- Front end shield of a servo motor. It carries the fixed bearing and holds the motor on its machine.
- Datum: mounting face x = 0, rearward positive.
- Machine: 110 H7 recess, 3.5 mm deep; four M8 bolts on a 130 circle, at 45°. A hub on the shaft may reach back to x = 0.
- Bearing 30 × 62 × 16 at x = 10 to 26. A flat plate clamps its outer ring from behind, with four M3 screws on a 71 circle at 45°.
- A circlip for the 30 mm shaft sits ahead of the bearing and is fitted from the front. A 30 × 47 × 7 seal may be added there.
- Housing, 113.7 square, with its corners cut back to 36 mm from the centre lines to make room for the M8 bolts: joint at x = 12.2, bore 99, O-ring 96.5 × 1.5, M4 threads at (±52, ±31) and (±31, ±52), 3 mm dowel at (−14, 52.8) seen from the rear.
- 984 N radial at the bearing, 34.4 N m torque, about 115 °C, dust.
- 5,000 a year.

The bearing seat must run true to both the machine's recess and the housing, in a part with many pockets. At 5,000 a year that is a die casting in A380, with only the working faces machined. Spigot and bearing seat are turned together.

Solid metal 12 mm thick would cast badly, so a ring is cored inside the pilot from the front and a pocket from behind. A 4 mm web remains, with four ribs out from the 69 mm hub, which leaves 3.5 mm round the bearing.

The hub ends 0.2 mm short of the bearing's rear face, so the plate presses on the ring and not on the hub. Ahead of the bearing lies a 47 mm seal seat with a 43 mm stop, through which the opened circlip passes.

The M4 heads sit in notches 7.5 mm deep and stay 3.5 mm below the mounting face. Inside the pilot the front lies 1 mm back, clear of any hub. The O-ring groove squeezes the 1.5 mm cord to 1.2.

The part in FreeCAD (millimetres):

```python
"""Flange, built along z: z = 0 is the mounting face and +z runs rearward, so z here is the brief's x.

Sizes named ..._X are measured along z. The program's x and y point right and up, seen from the rear."""

import FreeCAD as App
import Part
from FreeCAD import Vector
from math import cos, radians, sin, tan

SQUARE = 113.7
HALF = SQUARE / 2
BOLT_CIRCLE, BOLT_HOLE = 130, 10
PILOT_D, PILOT_H = 110, 2.7
STOCK = 0.5  # on every machined face
DRAFT_OUT, DRAFT_IN, CAST_R = 1.5, 3, 0.5
SPIGOT_PLAY, SPIGOT_L, SPIGOT_BORE = 0.03, 6, 92
GROOVE_DEPTH, GROOVE_W, GROOVE_AT = 1.2, 2.15, 2  # depth from the housing's seat
LEAD_IN = 0.5
M4_CLEAR = 4.5
TAP_DRILL = {3: 2.5, 4: 3.3, 8: 6.8}
DRILL_POINT = 140
TIE_FAR, TIE_NEAR = 52, 31
DOWEL_SIDE = 14
DOWEL_UP = 52.8
DOWEL_SLIP = 3.2
DOWEL_DEPTH = 4
FLANGE_T, FLANGE_R, FLANGE_CHAMFER = 12.2, 4, 0.5
NOTCH_DEPTH, NOTCH_R, NOTCH_FOOT = 7.5, 4.5, 19
PILOT_BORE, FACE_X, WEB_X = 103, 1, 5  # inside the pilot the face lies behind the shaft's shoulder, clear of any hub
MOAT_BORE, MOAT_FLOOR, POCKET_D = 91, 8.5, 85  # ring cored inside the pilot, pocket behind the web
EAR_CORE, EAR_CORE_D, EAR_CORE_FLOOR = (43, 33.3), 3.6, 3.5
SHAFT_SEAL_D, SHAFT_SEAL_W, SEAL_STOP_D = 47, 7, 43  # seat and stop for a DIN 3760 seal 30 x 47 x 7, which is an option; the opened circlip passes the stop
FLANGE_HUB_D, HUB_SHORT = 69, 0.2  # the hub ends short of the bearing, so that the retainer clamps it
RING_LAND_D, RING_RELIEF = 56, 0.5  # flange and retainer touch the outer ring only
RIBS, RIB_T, RIB_TOP = 4, 3, 12
RETAINER_CIRCLE = 71
RETAINER_BOSS_D = 7.5
RETAINER_THREAD = 8.5
RETAINER_DRILL = 10
FRONT_BORE = 99
LOBE_CORE_D = 3.5
FRONT_BEARING, FRONT_BEARING_X = (30, 62, 16, 40.3), 10  # 6206-2RS, fixed
SEAT_PLAY = 0.02
RETAINER_X = FRONT_BEARING_X + FRONT_BEARING[2]
SEAL_STOP_X = FACE_X + SHAFT_SEAL_W
HUB_END = RETAINER_X - HUB_SHORT


def polar(r, angle):
    return r * cos(radians(angle)), r * sin(radians(angle))


def turned(x, y, angle):
    c, s = polar(1, angle)
    return x * c - y * s, x * s + y * c


def lean(height, angle):
    return height * tan(radians(angle))


FRONT_TIES = [turned(TIE_FAR, side * TIE_NEAR, 90 * k) for k in range(4) for side in (1, -1)]
FRONT_DOWEL = (-DOWEL_SIDE, DOWEL_UP)
BOLTS = [polar(BOLT_CIRCLE / 2, 45 + 90 * k) for k in range(4)]
RETAINER_SCREWS = [polar(RETAINER_CIRCLE / 2, 45 + 90 * k) for k in range(4)]


def rounded(corners, z=0, grow=0):
    """A wire at height z through corners (x, y, radius), offset outward by grow."""
    bends = []
    for k, (x, y, r) in enumerate(corners):
        here = Vector(x, y, z)
        back, ahead = ((Vector(*corners[j % len(corners)][:2], z) - here).normalize() for j in (k - 1, k + 1))
        half = back.getAngle(ahead) / 2
        inward = (back + ahead).normalize()
        here = here - inward * (grow / sin(half))
        r = r + grow if r else 0
        bends.append((here + back * (r / tan(half)), here + inward * (r / sin(half) - r), here + ahead * (r / tan(half)), r))
    edges = []
    for (start, middle, end, r), following in zip(bends, bends[1:] + bends[:1]):
        if r:
            edges.append(Part.Arc(start, middle, end).toShape())
        edges.append(Part.LineSegment(end, following[0]).toShape())
    return Part.Wire(edges)


def square(side, r):
    """The corners of a rounded square."""
    h = side / 2
    return [(h, h, r), (-h, h, r), (-h, -h, r), (h, -h, r)]


def tapered(corners, z, height, draft):
    """A drafted block from z to z + height, which narrows on the way if draft is positive."""
    return Part.makeLoft([rounded(corners, z), rounded(corners, z + height, -lean(abs(height), draft))], True, True)


def revolved(points):
    """A solid turned about the z axis from half a section, given as points (r, z)."""
    outline = [Vector(r, 0, z) for r, z in points]
    return Part.Face(Part.makePolygon(outline + outline[:1])).revolve(Vector(0, 0, 0), Vector(0, 0, 1), 360)


def at(places, shape, z=0):
    """Copies of the shape at places (x, y), raised by z."""
    return [shape.translated(Vector(x, y, z)) for x, y in places]


def tapped(d, thread, drill):
    """A tapped blind hole that runs down from z = 0."""
    r = TAP_DRILL[d] / 2
    return revolved([(0, 0), (d / 2, 0), (d / 2, -thread), (r, -thread), (r, -drill), (0, -drill - lean(r, 90 - DRILL_POINT / 2))])


def blind(d, depth):
    """A blind hole that runs down from z = 0."""
    return revolved([(0, 0), (d / 2, 0), (d / 2, -depth), (0, -depth - lean(d / 2, 90 - DRILL_POINT / 2))])


def post(d, foot, top, draft=DRAFT_IN):
    """A drafted boss from height foot to height top, where it is d across."""
    return revolved([(0, foot), (d / 2 + lean(abs(top - foot), draft), foot), (d / 2, top), (0, top)])


def inside_corners(part):
    """The sharp edges at which two faces close in on each other."""
    found = []
    for edge in part.Edges:
        faces = part.ancestorsOfType(edge, Part.Face)
        if len(faces) < 2:
            continue
        middle = edge.valueAt((edge.FirstParameter + edge.LastParameter) / 2)
        one, other = (face.normalAt(*face.Surface.parameter(middle)) for face in faces[:2])
        if one.dot(other) < 0.9 and part.isInside(middle + (one - other) * 0.05, 1e-6, False):
            found.append(edge)
    return found


def spigot_profile(seat, face, way):
    """The turned spigot with its O-ring groove, as points (r, z) from the joint face outward."""
    r, root = (seat - SPIGOT_PLAY) / 2, seat / 2 - GROOVE_DEPTH
    points = [(r, 0), (r, GROOVE_AT), (root, GROOVE_AT), (root, GROOVE_AT + GROOVE_W), (r, GROOVE_AT + GROOVE_W), (r, SPIGOT_L - LEAD_IN), (r - LEAD_IN, SPIGOT_L)]
    return [(r, face + way * z) for r, z in points]


def cast_spigot(seat, face, way):
    """The spigot as cast, standing on the plane z = face."""
    long = SPIGOT_L + STOCK
    r, bore = seat / 2 + STOCK, SPIGOT_BORE / 2
    return revolved([(bore - lean(long, DRAFT_IN), face), (r + lean(long, DRAFT_IN), face), (r, face + way * long), (bore, face + way * long)])


def flange_casting():
    back = FLANGE_T + STOCK
    bore, seal, stop = (d / 2 - STOCK for d in (FRONT_BEARING[1], SHAFT_SEAL_D, SEAL_STOP_D))
    front, end = -PILOT_H - STOCK, HUB_END + STOCK
    casting = tapered(square(SQUARE, FLANGE_R), back, -back - STOCK, DRAFT_OUT)
    pilot = revolved([(PILOT_BORE / 2 - 0.5, 0), (PILOT_D / 2 + STOCK + 0.2, 0), (PILOT_D / 2 + STOCK, front), (PILOT_BORE / 2, front)])
    casting = casting.fuse(pilot).removeSplitter()
    casting = casting.fuse(cast_spigot(FRONT_BORE, FLANGE_T, 1)).removeSplitter()
    # the front face is sunk inside the pilot, and cored deeper along it
    casting = casting.cut(revolved([(0, front), (PILOT_BORE / 2, front), (PILOT_BORE / 2 - 0.7, MOAT_FLOOR), (MOAT_BORE / 2 + 0.5, MOAT_FLOOR), (MOAT_BORE / 2, FACE_X), (0, FACE_X)]))
    # pocket, hub, ribs and screw bosses
    casting = casting.cut(revolved([(0, WEB_X), (POCKET_D / 2 - 0.5, WEB_X), (POCKET_D / 2, back), (0, back)]))
    casting = casting.fuse(post(FLANGE_HUB_D, WEB_X, end)).removeSplitter()
    casting = casting.fuse(at(RETAINER_SCREWS, post(RETAINER_BOSS_D, WEB_X, end))).removeSplitter()
    middle, length, width = (FLANGE_HUB_D + POCKET_D) / 4, (POCKET_D - FLANGE_HUB_D) / 2 + 3, RIB_T + 1
    rib = [(middle + i * length / 2, j * width / 2) for i, j in ((1, 1), (-1, 1), (-1, -1), (1, -1))]
    ribs = [tapered([(*turned(x, y, 360 / RIBS * k), 0) for x, y in rib], WEB_X, RIB_TOP - WEB_X, DRAFT_IN) for k in range(RIBS)]
    casting = casting.fuse(ribs).removeSplitter()
    # cored bores and holes
    casting = casting.cut(at(RETAINER_SCREWS, post(LOBE_CORE_D, FACE_X, FRONT_BEARING_X)))
    casting = casting.cut(revolved([(0, FACE_X), (seal, FACE_X), (seal - 0.4, SEAL_STOP_X - STOCK), (stop, SEAL_STOP_X - STOCK), (stop - 0.2, FRONT_BEARING_X + STOCK),
                                    (bore - 0.4, FRONT_BEARING_X + STOCK), (bore + 0.3, end), (0, end)]))
    casting = casting.cut(at(BOLTS, post(BOLT_HOLE - 1.8, -STOCK, back, 2.5)))
    ears = [turned(EAR_CORE[0], side * EAR_CORE[1], 90 * k) for k in range(4) for side in (1, -1)]
    casting = casting.cut(at(ears, post(EAR_CORE_D, back, EAR_CORE_FLOOR)))
    # notches for the heads of the housing screws
    notches = []
    for side in (1, -1):
        reach = TIE_NEAR + NOTCH_R
        notch = [(HALF + 2, side * reach, 0), (TIE_FAR - 2 * NOTCH_R, side * reach, NOTCH_R - 0.3), (HALF + 2, side * (NOTCH_FOOT - 2), 0)]
        for k in range(4):
            notches.append(tapered([(*turned(x, y, 90 * k), r) for x, y, r in notch], NOTCH_DEPTH, -NOTCH_DEPTH - STOCK, -DRAFT_OUT))
    casting = casting.cut(notches).removeSplitter().Solids[0]
    return casting.makeFillet(CAST_R, inside_corners(casting))


far, seat, seal = BOLT_CIRCLE, (FRONT_BEARING[1] + SEAT_PLAY) / 2, SHAFT_SEAL_D / 2
spigot_end, over = FLANGE_T + SPIGOT_L, HUB_END + 2
flange = flange_casting()
# mounting face and pilot
flange = flange.cut(revolved([(far, 0), (PILOT_D / 2, 0), (PILOT_D / 2, LEAD_IN - PILOT_H), (PILOT_D / 2 - LEAD_IN, -PILOT_H), (0, -PILOT_H), (0, -2 * PILOT_H), (far, -2 * PILOT_H)]))
# joint face, spigot and the hub's end
step = SPIGOT_BORE / 2 - 2
flange = flange.cut(revolved([(far, FLANGE_T), *spigot_profile(FRONT_BORE, FLANGE_T, 1), (step, spigot_end), (step, HUB_END), (0, HUB_END), (0, over), (far, over)]))
# seal seat with its stop, and bearing seat
stop, land, relief = SEAL_STOP_D / 2, RING_LAND_D / 2, FRONT_BEARING_X - RING_RELIEF
flange = flange.cut(revolved([(0, FACE_X), (seal + LEAD_IN, FACE_X), (seal, FACE_X + LEAD_IN), (seal, SEAL_STOP_X), (stop, SEAL_STOP_X), (stop, relief), (land, relief), (land, FRONT_BEARING_X),
                              (seat, FRONT_BEARING_X), (seat, HUB_END - LEAD_IN), (seat + LEAD_IN, HUB_END), (0, HUB_END)]))
# the joint face's edge is broken all round, which marks the seam
edge = square(SQUARE + 2 * FLANGE_CHAMFER, FLANGE_R + FLANGE_CHAMFER)
edge_z = FLANGE_T - 2 * FLANGE_CHAMFER
block = Part.Face(rounded(edge, edge_z)).extrude(Vector(0, 0, 2 * FLANGE_CHAMFER))
flange = flange.cut(block.cut(tapered(edge, edge_z, 2 * FLANGE_CHAMFER, 45)))
bolt_hole = revolved([(0, FLANGE_T), (BOLT_HOLE / 2 + FLANGE_CHAMFER, FLANGE_T), (BOLT_HOLE / 2, FLANGE_T - FLANGE_CHAMFER), (BOLT_HOLE / 2, -1), (0, -1)])
flange = flange.cut(at(BOLTS, bolt_hole))
flange = flange.cut(at(FRONT_TIES, Part.makeCylinder(M4_CLEAR / 2, FLANGE_T + 2), -1))
flange = flange.cut(at(RETAINER_SCREWS, tapped(3, RETAINER_THREAD, RETAINER_DRILL), HUB_END))
flange = flange.cut(blind(DOWEL_SLIP, DOWEL_DEPTH).translated(Vector(*FRONT_DOWEL, FLANGE_T)))

result = flange
Part.show(result)
```
